- Closes the camshaft's last bearing at the belt end of an aluminium diesel head, holds the upper half of the shaft seal and carries one end of a rocker shaft.
- Datum: cam axis, in the joint face, at the bearing's middle. x runs to the belt, y to the rear, z up.
- Bearing shell 33 mm outside, 14 wide; tang 2.9 wide at x −2, out to y 17.5, 3.9 high.
- Seal 47 × 7 mm, outer face at x 26; the head's recess starts at x 11.
- Rocker shaft 27.95 mm at y 26, z 45. It pulls up with 10 kN on an M8 bolt into the head at x −9, y 23.
- M6 threads at x 0, y −21 and 31. Dowels 4 mm, 5 high, at (7, −24) and (−7, 35).
- Head bolts at y −40 and 50 need 22 mm for the socket; their loose washers are 24 mm.
- Hot oil; 100,000 a year.

The cap should grow with the aluminium head, so it is A356 too, gravity die cast with 1° draft, heat-treated to T6 and milled.

The body is 24 mm wide. A half-round collar of 28 mm radius runs out to x 26 and leaves 4.5 mm of wall round the seal. The M8 bolt's 9 mm hole reaches x −13.5, beyond the body's edge at −12, so it gets its own boss. The bolt passes right through, and the shaft's pull goes into the head.

The shaft lies in a cradle on top. One M6 bolt sits beneath it, so its head is sunk to a seat at z 16. The other has the same seat height and takes the same bolt.

Scallops of 11 mm radius clear the head bolt sockets, and their edges overlap the washers by 1 mm and keep them in.

The front dowel has a 4.01 mm hole. The rear one has a slot, 4.03 × 5.03 mm, aimed at the front one, so it squares the cap without fighting over the distance.

CAD program (CadQuery, mm):

```python
"""Seal cap."""

from math import atan2, degrees, radians, tan
import cadquery as cq

PITCH = 88
BEARINGS = tuple(PITCH * k for k in (-1.5, -0.5, 0.5, 1.5))
BACK = 85
DRAFT = 1.5
SEAL_END = 158
COLLAR_R = 28
SEAL_BORE = 47
RECESS_X = 143  # the seal's recess starts here; like BEARINGS and SEAL_END, counted from the head's middle
HEAD_BOLT_YS = (-40, 50)
SHELL_OD = 33
TANG_X, TANG_W, TANG_Y, TANG_DEPTH = 2, 3, 17.5, 4
CAP_H, CAP_TOP_Y, CAP_LAND, CAP_DRAFT = 39.5, -17.5, 3, 1
CAP_HEEL = (42, 34)
END_CAP_W = 24
CAP_BOLT_YS, CAP_BOLT_SEAT, SCALLOP_R = (-21, 31), 16, 11
DOWELS, DOWEL_D, DOWEL_L = ((7, -24), (-7, 35)), 4, 10
DOWEL_SLOT_W, DOWEL_FLOAT = DOWEL_D + 0.03, 0.5  # the front dowel places a cap; the rear one squares it, in a slot that points at the front one
SHAFT_Y = 26
SHAFT_H = 45
SHAFT_D = 28
SHAFT_PLAY = 0.05
SHAFT_BOLT_Y = 23
SHAFT_BOLT_X = 9


def tang_notch():
    """Places a bearing shell; it lies under z = 0."""
    return (
        cq.Workplane("XY")
        .center(TANG_X, TANG_Y - 2)
        .slot2D(4 + TANG_W, TANG_W, 90)
        .extrude(-TANG_DEPTH)
    )


CAP_OUTLINE = [(HEAD_BOLT_YS[0] + 1, 0), (CAP_HEEL[0] + 2, 0), CAP_HEEL, (SHAFT_Y, CAP_HEEL[1]), (SHAFT_BOLT_Y, CAP_H), (CAP_TOP_Y, CAP_H), (HEAD_BOLT_YS[0] + 1.2, CAP_LAND)]
DOWEL_DEPTH = DOWEL_L / 2 + 2
DOWEL_ANGLE = degrees(atan2(DOWELS[1][1] - DOWELS[0][1], DOWELS[1][0] - DOWELS[0][0]))

width = END_CAP_W
draft = CAP_DRAFT
collar_reach = SEAL_END - BEARINGS[3]
top_width = width - 2 * CAP_H * tan(radians(draft))

# drafted body
drafted = (
    cq.Workplane("XZ")
    .polyline([(-width / 2, 0), (width / 2, 0), (top_width / 2, CAP_H), (-top_width / 2, CAP_H)])
    .close()
    .extrude(BACK, both=True)
)
cap = cq.Workplane("YZ").polyline(CAP_OUTLINE).close().extrude(width / 2, both=True).intersect(drafted)

# collar out to the seal
collar = (
    cq.Workplane("YZ")
    .moveTo(-COLLAR_R, 0)
    .threePointArc((0, COLLAR_R), (COLLAR_R, 0))
    .close()
    .extrude(collar_reach)
)
cap = cap.union(collar)

# boss of the rocker shaft bolt
cap = cap.union(cq.Solid.makeCone(6.8, 6.2, CAP_HEEL[1] - 0.5, cq.Vector(-SHAFT_BOLT_X, SHAFT_BOLT_Y, 0)))

# rear head bolt scallop
cap = cap.cut(
    cq.Solid.makeCone(SCALLOP_R, SCALLOP_R + CAP_H * tan(radians(DRAFT)), CAP_H, cq.Vector(0, HEAD_BOLT_YS[1], 0))
)

# bearing shell, rocker shaft and seal
cap = cap.cut(cq.Workplane("YZ").circle(SHELL_OD / 2).extrude(width, both=True))
cap = cap.cut(
    cq.Workplane("YZ")
    .center(SHAFT_Y, SHAFT_H)
    .circle((SHAFT_D - SHAFT_PLAY) / 2)
    .extrude(width, both=True)
)
seal_x = RECESS_X - BEARINGS[3]
cap = cap.cut(cq.Workplane("YZ").workplane(offset=seal_x).circle(SEAL_BORE / 2).extrude(collar_reach - seal_x))

# bolt holes
top = cq.Workplane("XY", origin=(0, 0, CAP_H))
cap = cap.copyWorkplane(top).pushPoints([(0, HEAD_BOLT_YS[0])]).hole(2 * SCALLOP_R)
cap = (
    cap.copyWorkplane(top)
    .pushPoints([(0, y) for y in CAP_BOLT_YS])
    .cboreHole(6.6, 11, CAP_H - CAP_BOLT_SEAT)
)
cap = cap.copyWorkplane(top).pushPoints([(-SHAFT_BOLT_X, SHAFT_BOLT_Y)]).hole(9)

# dowels
cap = cap.cut(cq.Workplane("XY").center(*DOWELS[0]).circle((DOWEL_D + 0.01) / 2).extrude(DOWEL_DEPTH))
cap = cap.cut(
    cq.Workplane("XY")
    .center(*DOWELS[1])
    .slot2D(2 * DOWEL_FLOAT + DOWEL_SLOT_W, DOWEL_SLOT_W, DOWEL_ANGLE)
    .extrude(DOWEL_DEPTH)
)

cap = cap.cut(tang_notch().rotate((0, 0, 0), (0, 1, 0), 180))

result = cap
```
